Your part is the top of a push mower's handle, the loop that the user holds through a foam grip.

Use the midpoint between its two lower ends as the datum. The ends butt against side tubes of 19 mm diameter, 175.8 mm to each side, which lean outward by 3.3 degrees as they rise. A sleeve with a 19.4 mm bore is welded over the first 14 mm of each end. The bar for the hands must have its centre line 359 mm above the datum. People also like to hold the handle at its sides, with the wrists turned.

The hardest push is 200 N down the handle, possibly with both hands at the middle. It is stored in sheds and used outdoors. 30,000 a year.

One bent tube gives a loop without joints under the hands. The sleeves set the diameter at 19 mm; I use S235 with a 1.2 mm wall.

From the ends the legs follow the side tubes' lean up to shoulders 188 mm out and 219 mm up. They then turn inward to corners 147 mm out, at the height of the bar. The sloping lengths between shoulder and corner give the turned wrist a place, and the straight bar between them is about 227 mm long.

All bends have a 45 mm radius, 2.4 tube diameters, so one bending tool makes them without wrinkles. With both hands at the middle, bending is at most 100 N × 188 mm. Over 281 mm³ that is 67 MPa, against a yield of 235 MPa. The loop is powder coated after the sleeves are welded on.

The part in FreeCAD (millimetres):

```python
"""Upper loop. +y runs up the handle and x across it; the datum midway between the lower ends is at (0, 694.95, 0), not at the origin."""

from math import cos, radians, sin, tan
import FreeCAD as App
import Part
from FreeCAD import Vector


def polar(r, angle):
    return Vector(r * cos(radians(angle)), r * sin(radians(angle)), 0)


PLATE_X = 256
PLAY = 0.3
TUBE_D = 19
TUBE_WALL = 1.2
BEND_R = 45
CROSSBAR = 351
HANDLE_L = 1054
LEG_LEAN = 16.5
TUBE_LEAN = 3.3
KNEE = Vector(PLATE_X - PLAY - TUBE_D / 2, 60, 0)
UP_LEG = polar(1, 90 + LEG_LEAN)
UP_TUBE = polar(1, 90 - TUBE_LEAN)
CORNER = KNEE + UP_LEG * ((CROSSBAR - KNEE.y) / UP_LEG.y)
ELBOW = CORNER + UP_LEG * 12
BUTT, SHOULDER = (ELBOW + UP_TUBE * d for d in (333, 552))
TOP_CORNER = Vector(147, HANDLE_L, 0)


def both_sides(points):
    return [*points, *(Vector(-p.x, p.y, p.z) for p in reversed(points))]


def route(points, radius):
    edges = []
    start = points[0]
    for before, corner, after in zip(points, points[1:], points[2:]):
        back = (before - corner).normalize()
        ahead = (after - corner).normalize()
        half = back.getAngle(ahead) / 2
        setback = radius / tan(half)
        bend_start = corner + back * setback
        bend_mid = corner + (back + ahead).normalize() * (radius / sin(half) - radius)
        bend_end = corner + ahead * setback
        edges.append(Part.LineSegment(start, bend_start).toShape())
        edges.append(Part.Arc(bend_start, bend_mid, bend_end).toShape())
        start = bend_end
    edges.append(Part.LineSegment(start, points[-1]).toShape())
    return Part.Wire(edges)


def sweep_circle(path, radius):
    profile = Part.Wire([Part.Circle(BUTT, UP_TUBE, radius).toShape()])
    return path.makePipeShell([profile], True, False)


UPPER_PATH = both_sides([BUTT, SHOULDER, TOP_CORNER])
path = route(UPPER_PATH, BEND_R)
d = TUBE_D
wall = TUBE_WALL

result = sweep_circle(path, d / 2).cut(sweep_circle(path, d / 2 - wall))
Part.show(result)
```
